Three of these push water at 207 bar in a small engine-driven pump, so 18,000 are needed a year. Measured from the crankshaft's axis, an 8 x 20 mm dowel pin drives each one and travels from 25.5 to 34.5 mm, through a rod eye 14 mm across and 12 mm wide that tilts by 9 degrees; a 22 mm guide bore runs from 25 to 46 mm, an oil seal for a 12 mm rod lies at 48.5 to 52.5 mm, a water seal of the same bore at 62 to 66 mm and a packing at 73 to 78 mm, and the water chamber ends at 89.5 mm. A shoulder on the crankshaft reaches out to 17.5 mm, one end of the piece is in oil and the other in water, and the push is 2,340 N.

Water, oil and a rubbing packing call for a hard, rust-resistant surface. I turn the piece from 420 stainless bar, mill its pocket, then harden and grind it. Crosshead and plunger are one piece, so there is no joint to loosen.

The ends of the stroke set the lengths. The tip stands 54 mm from the pin: drawn back it is at 79.5 mm, still through the packing, and fully forward at 88.5 mm, 1 mm short of the chamber's end. The crosshead runs from 7 mm behind the pin to 11 mm ahead of it, so it clears the crankshaft's shoulder by 1 mm and stays inside its guide at the front.

The rod eye enters a closed pocket, 12.4 x 18.8 mm, which leaves the crosshead's 21.95 mm round whole apart from the pin hole. The pin is pressed into 7.97 mm holes and bears on 3.8 mm each side: 2,340 / 61 = 38 MPa. A chamfer at the tip leads it through the seals.

CAD program (CadQuery, mm):

```python
"""Plunger. The origin is on the pin's axis, not the crankshaft's; z runs to the tip in the water, x along the pin."""

import cadquery as cq

LEAD, LEAD_L = 1, 0.87  # a 30 degree lead-in: on the diameter, and along it
PLUNGER_D = 12
WRIST_D = 8
ROD_W = 12
GUIDE_D = 22
CROSSHEAD = (-7, 11)
PLUNGER_L = 54


def solid(outside):
    """A body of revolution from an outline of (diameter, z) that is closed along the axis."""
    profile = [(0, outside[0][1]), *outside, (0, outside[-1][1])]
    return (
        cq.Workplane("XZ")
        .polyline([(d / 2, z) for d, z in profile])
        .close()
        .revolve(360, (0, 0, 0), (0, 1, 0))
    )


PLUNGER = [(GUIDE_D - 1, CROSSHEAD[0]), (GUIDE_D - 0.05, CROSSHEAD[0] + 0.5), (GUIDE_D - 0.05, CROSSHEAD[1] - 0.5), (GUIDE_D - 1, CROSSHEAD[1]),
           (PLUNGER_D, CROSSHEAD[1]), (PLUNGER_D, PLUNGER_L - LEAD_L), (PLUNGER_D - LEAD, PLUNGER_L)]
POCKET = (ROD_W + 0.4, 18.8, 3.2)
POCKET_END = 7.6
WRIST_HOLE = WRIST_D - 0.03

pocket_w, pocket_l, pocket_r = POCKET
pocket = (
    cq.Workplane("XY", origin=(0, 0, CROSSHEAD[0]))
    .rect(pocket_w, pocket_l)
    .extrude(POCKET_END - CROSSHEAD[0])
    .edges("|Z")
    .fillet(pocket_r)
)
wrist_hole = cq.Workplane("YZ").circle(WRIST_HOLE / 2).extrude(GUIDE_D, both=True)

result = solid(PLUNGER).cut(pocket).cut(wrist_hole)
```
